Two jobs for one part inside the rover: keep the battery pack from lifting, and hold the socket that the pack plugs into from below. Datum is the middle of the pack's top face; y runs rearward.

The pack is 68 mm wide, 56 mm long and weighs 160 g; allow 16 N upward in a jolt. A foam pad, 60 x 14 mm and 5 mm thick, goes between pack and part. Four posts with M3 threads stand at x ±42, y 0 and y 44, with their tops 3.4 mm above the pack.

The XT30 socket belongs at x 0, y 44, mouth down. Its body is 10.2 x 5.2 mm, with a flange 24 x 8 x 2 mm and two holes 18 mm apart. Its wires leave upward. Fingers push the plug in and pull it out at every pack change. Above there is more than 20 mm of free height. Dry, up to about 40 °C. Two a year.

The posts stand in a rectangle, so I join both jobs in one flat frame, 96 x 60 x 6 mm. The front bar crosses the pack and the rear one carries the socket.

The posts' height squeezes the 5 mm pad by 1.6 mm, so the pack is held without rattling and small differences in its height don't matter. In a jolt the front bar, 16 mm wide, carries 16 N over 84 mm: 16 x 84 / 4 / (16 x 6² / 6) = 3.5 MPa. PETG takes that easily, and I print the frame flat so that it bends along its layers.

The socket's body passes up through a 10.6 x 5.6 mm slot, with its flange against the underside. Pushing the plug in then presses the flange on the bar, and only pulling loads the two small tapping screws. The middle is left open, which saves material.

The part in FreeCAD (millimetres):

```python
"""Battery bar. z = 0 on its underside, 3.4 mm above the pack's top; y runs rearward, with the pack's middle at y = 68. The front bar presses the pack down; the rear one holds the pack's socket, mouth down."""

import FreeCAD as App
import Part
from FreeCAD import Vector

GAP = 0.2
LEAD_IN = 0.3
BATTERY_Y = 68
BATTERY_POSTS = 84
BAR_W = 16
BAR_T = 6
PACK_SOCKET_Y = 112
XT30 = (10.2, 5.2)
XT30_HOLES = 18
CLEARANCE = {2: 2.4, 2.2: 2.5, 2.5: 2.8, 3: 3.4, 4: 4.5}
PILOT = {2.2: 1.9, 2.9: 2.5}

BAR_POINTS = [(side * BATTERY_POSTS / 2, y) for y in (BATTERY_Y, PACK_SOCKET_Y) for side in (1, -1)]
XT30_POINTS = [(side * XT30_HOLES / 2, PACK_SOCKET_Y) for side in (1, -1)]


def blind_holes(places, diameter, depth):
    """Holes with a lead-in, up from each place."""
    holes = []
    for x, y in places:
        holes.append(Part.makeCylinder(diameter / 2, depth, Vector(x, y, 0)))
        holes.append(Part.makeCone(diameter / 2 + LEAD_IN, diameter / 2, LEAD_IN, Vector(x, y, 0)))
    return holes


def through_holes(places, diameter, depth):
    return [Part.makeCylinder(diameter / 2, depth + 2, Vector(x, y, -1)) for x, y in places]


def block(size, at):
    """A box that stands on the point at."""
    return Part.makeBox(*size, Vector(at[0] - size[0] / 2, at[1] - size[1] / 2, at[2]))


def rounded(size, radius, at):
    """A block with rounded upright edges."""
    box = block(size, at)
    upright = [e for e in box.Edges if e.BoundBox.ZLength > size[2] / 2]
    return box.makeFillet(radius, upright)


def bottom_edges(part):
    return [e for e in part.Edges if abs(e.CenterOfMass.z) < 0.001]


length, middle = PACK_SOCKET_Y - BATTERY_Y, (PACK_SOCKET_Y + BATTERY_Y) / 2
bar = rounded((BATTERY_POSTS + 12, length + BAR_W, BAR_T), 5, (0, middle, 0))
bar = bar.makeChamfer(0.4, bottom_edges(bar))
bar = bar.cut(rounded((BATTERY_POSTS - 6, length - BAR_W, BAR_T), 5, (0, middle, 0)))

socket = (XT30[0] + 2 * GAP, XT30[1] + 2 * GAP, BAR_T)
bar = bar.cut(block(socket, (0, PACK_SOCKET_Y, 0)))
socket_edges = [
    e
    for e in bottom_edges(bar)
    if abs(e.CenterOfMass.x) < socket[0] / 2 + 0.01
    and abs(e.CenterOfMass.y - PACK_SOCKET_Y) < socket[1] / 2 + 0.01
]
bar = bar.makeChamfer(LEAD_IN, socket_edges)

bar = bar.cut(blind_holes(XT30_POINTS, PILOT[2.2], BAR_T))
bar = bar.cut(through_holes(BAR_POINTS, CLEARANCE[3], BAR_T))

result = bar
Part.show(result)
```
